A removable floor carries all electronics of a bench instrument. Datum: centre of its underside; millimetres.

- Surrounding wall: 337.6 × 427.6 inside, corner radius 18.8. M4 screws enter both long sides at y = −165, 0, 165; z = 12.
- From below, M4: supply, x = −107/−57, y = −152/−2; heat sink, x = 138.5, y = 83/167. M3: supply, x = −103, y = 129.5/184.5.
- From above: relay, M4, x = −36, y = 116.2/163.8; cover, M3, x = −4/158, y = 48/168.
- Boards, underside at z = 20, M3: x = 12/114, y = −45/5/75/175; (63, −45); x = 59/159, y = −145/−75.
- M4 earth points: x = −155, y = 20/60/145.
- Four M5 rubber feet, 20 high.
- Air: 45 m³/h enters here; no finger may.
- The instrument weighs 30 kg full; dry indoor air; 300 a year.

The floor must drop out with everything on it, so I make a tray with four upturned lips. It is laser-cut and bent from 2 mm galvanised steel, which needs no paint in dry air and gives bare metal for earthing.

Across the lips it measures 336.8 × 426.8 mm, 0.4 mm clear of the wall on each side. The lips are 20 mm high. They are 380 and 250 mm long and stop before the wall's round corners. The long ones hold clinched nuts for the side screws.

The feet sit at x = ±150 mm, y = −170 and 195 mm. That is about 18 mm inside the long lips, so the wall's load has a short way to the bench.

Air enters through 48 slots of 30 × 4 mm, about 56 cm² in all. At 45 m³/h it moves at 2.2 m/s. A finger can't pass 4 mm, and the slots are twice as wide as the sheet is thick. Board standoffs, earth studs and nuts are clinched in, so nothing needs welding.

The part in FreeCAD (millimetres):

```python
"""Base."""

import FreeCAD as App
import Part
from FreeCAD import Vector
import math

WIDTH = 340
DEPTH = 430
SKIN = 1.2
EDGE_BREAK = 0.3  # cut edges that a hand meets are deburred at the bench
INNER_W, INNER_L = WIDTH - 2 * SKIN, DEPTH - 2 * SKIN
M3 = 3.4
M4 = 4.5
CLINCH = {3: 4.2, 4: 5.4, 5: 6.4}  # holes for clinch nuts and standoffs
VENT_W, VENT_PITCH = 4, 7
FOOT_H = 20
BASE_T = 2
BASE_LIP = 20
BASE_PLAY = 0.4
BASE_W, BASE_L = INNER_W - 2 * BASE_PLAY, INNER_L - 2 * BASE_PLAY
LIP_LONG, LIP_SHORT, LIP_SCREWS, LIP_Z = 380, 250, (-165, 0, 165), 32
FEET = [(x, y) for x in (-150, 150) for y in (-170, 195)]
MAIN_AT = (-82, -77)
AUX_AT = (-103, 157)
MAIN_HOLES = [(u, v) for u in (-75, 75) for v in (-25, 25)]
AUX_HOLES = [(-27.5, 0), (27.5, 0)]
MAIN_SCREWS = [(MAIN_AT[0] + v, MAIN_AT[1] + u) for u, v in MAIN_HOLES]
AUX_SCREWS = [(AUX_AT[0] + v, AUX_AT[1] + u) for u, v in AUX_HOLES]
RELAY_AT = (-36, 140)
RELAY_HOLES = (-23.8, 23.8)
RELAY_SCREWS = [(RELAY_AT[0], RELAY_AT[1] + v) for v in RELAY_HOLES]
EARTHS = [(-155, 145), (-155, 60), (-155, 20)]  # for the inlet, the supplies, and housing and tank
GENERATOR_AT = (7, -50)
GENERATOR_HOLES = [(x, y) for x in (5, 107) for y in (5, 55, 125, 225)] + [(56, 5)]
CONTROL_AT = (54, -150)
CONTROL_HOLES = [(x, y) for x in (5, 105) for y in (5, 75)]
BOARD_POSTS = [(at[0] + x, at[1] + y) for at, holes in ((GENERATOR_AT, GENERATOR_HOLES), (CONTROL_AT, CONTROL_HOLES)) for x, y in holes]
FET_X = 108.5
FET_BACK = 2.5
INSULATOR_T = 1.5
SINK_X, SINK_Y = GENERATOR_AT[0] + FET_X + FET_BACK + INSULATOR_T, 125
SINK_FEET = [(19, v) for v in (-42, 42)]
SINK_SCREWS = [(SINK_X + u, SINK_Y + v) for u, v in SINK_FEET]
SHIELD_AT = (77, 108)
SHIELD_HOLES = [(u, v) for u in (-81, 81) for v in (-60, 60)]
SHIELD_SCREWS = [(SHIELD_AT[0] + u, SHIELD_AT[1] + v) for u, v in SHIELD_HOLES]
INTAKES = [(108, -190, 9), (108, -110, 11), (90, -20, 17), (-60, 72, 11)]  # middle, slots
INTAKE_L = 30


def holes(places, d):
    return [Part.makeCylinder(d / 2, BASE_T, Vector(x, y, 0)) for x, y in places]


def slot(x, y):
    """An intake slot along y, about its middle."""
    r = VENT_W / 2
    h = INTAKE_L / 2 - r
    a, b = Vector(x + r, y - h, 0), Vector(x + r, y + h, 0)
    c, d = Vector(x - r, y + h, 0), Vector(x - r, y - h, 0)
    outline = Part.Wire([
        Part.LineSegment(a, b).toShape(),
        Part.Arc(b, Vector(x, y + h + r, 0), c).toShape(),
        Part.LineSegment(c, d).toShape(),
        Part.Arc(d, Vector(x, y - h - r, 0), a).toShape(),
    ])
    return Part.Face(outline).extrude(Vector(0, 0, BASE_T))


def folded(start, corner, end, t):
    """The section of a sheet bent at a radius of one thickness, by its middle line."""
    u = (start - corner).normalize()
    v = (end - corner).normalize()
    centre = corner + (u + v) * (1.5 * t)
    diagonal = (u + v) * (1 / math.sqrt(2))
    p = [
        start - v * (t / 2),
        centre - v * (2 * t),
        centre - u * (2 * t),
        end - u * (t / 2),
        end + u * (t / 2),
        centre - u * t,
        centre - v * t,
        start + v * (t / 2),
    ]
    return Part.Face(Part.Wire([
        Part.LineSegment(p[0], p[1]).toShape(),
        Part.Arc(p[1], centre - diagonal * (2 * t), p[2]).toShape(),
        Part.LineSegment(p[2], p[3]).toShape(),
        Part.LineSegment(p[3], p[4]).toShape(),
        Part.LineSegment(p[4], p[5]).toShape(),
        Part.Arc(p[5], centre - diagonal * t, p[6]).toShape(),
        Part.LineSegment(p[6], p[7]).toShape(),
        Part.LineSegment(p[7], p[0]).toShape(),
    ]))


def cut_edges(plate):
    """A sheet's outline and slots; round holes stay square for their screws and clinch nuts."""
    return [e for e in plate.Edges if abs(e.CenterOfMass.z) < 0.01 and not e.isClosed()]


def base_plate():
    w, l = BASE_W - 4 * BASE_T, BASE_L - 4 * BASE_T
    plate = Part.makeBox(w, l, BASE_T, Vector(-w / 2, -l / 2, 0))
    corners = [e for e in plate.Edges if abs(e.CenterOfMass.z - BASE_T / 2) < 0.01]
    plate = plate.makeFillet(12, corners)
    cuts = holes(FEET, CLINCH[5])
    cuts += holes(RELAY_SCREWS, CLINCH[4])
    cuts += holes(BOARD_POSTS + SHIELD_SCREWS, CLINCH[3])
    cuts += holes(EARTHS, 4)
    cuts += holes(MAIN_SCREWS + SINK_SCREWS, M4)
    cuts += holes(AUX_SCREWS, M3)
    for x, y, count in INTAKES:
        cuts += [slot(x + (i - (count - 1) / 2) * VENT_PITCH, y) for i in range(count)]
    return plate.cut(cuts).Solids[0]


def base_lip(across, along):
    """A lip and its bend, on the +x side of the base."""
    mid = (across - BASE_T) / 2
    y = -along / 2
    section = folded(
        Vector(mid - 2 * BASE_T, y, BASE_T / 2),
        Vector(mid, y, BASE_T / 2),
        Vector(mid, y, BASE_LIP),
        BASE_T,
    )
    lip = section.extrude(Vector(0, along, 0))
    ends = [e for e in lip.Edges if abs(abs(e.CenterOfMass.y) - along / 2) < 0.01]
    return lip.makeChamfer(EDGE_BREAK, ends)


base = base_plate()
base = base.makeChamfer(EDGE_BREAK, cut_edges(base))
lips = []
for angle, across, along in ((0, BASE_W, LIP_LONG), (90, BASE_L, LIP_SHORT)):
    lip = base_lip(across, along)
    for turn in (angle, angle + 180):
        lips.append(lip.rotated(Vector(0, 0, 0), Vector(0, 0, 1), turn))
base = base.multiFuse(lips).removeSplitter()
screws = [
    Part.makeCylinder(CLINCH[4] / 2, 2 * WIDTH, Vector(-WIDTH, y, LIP_Z - FOOT_H), Vector(1, 0, 0))
    for y in LIP_SCREWS
]
base = base.cut(screws)

result = base
Part.show(result)
```
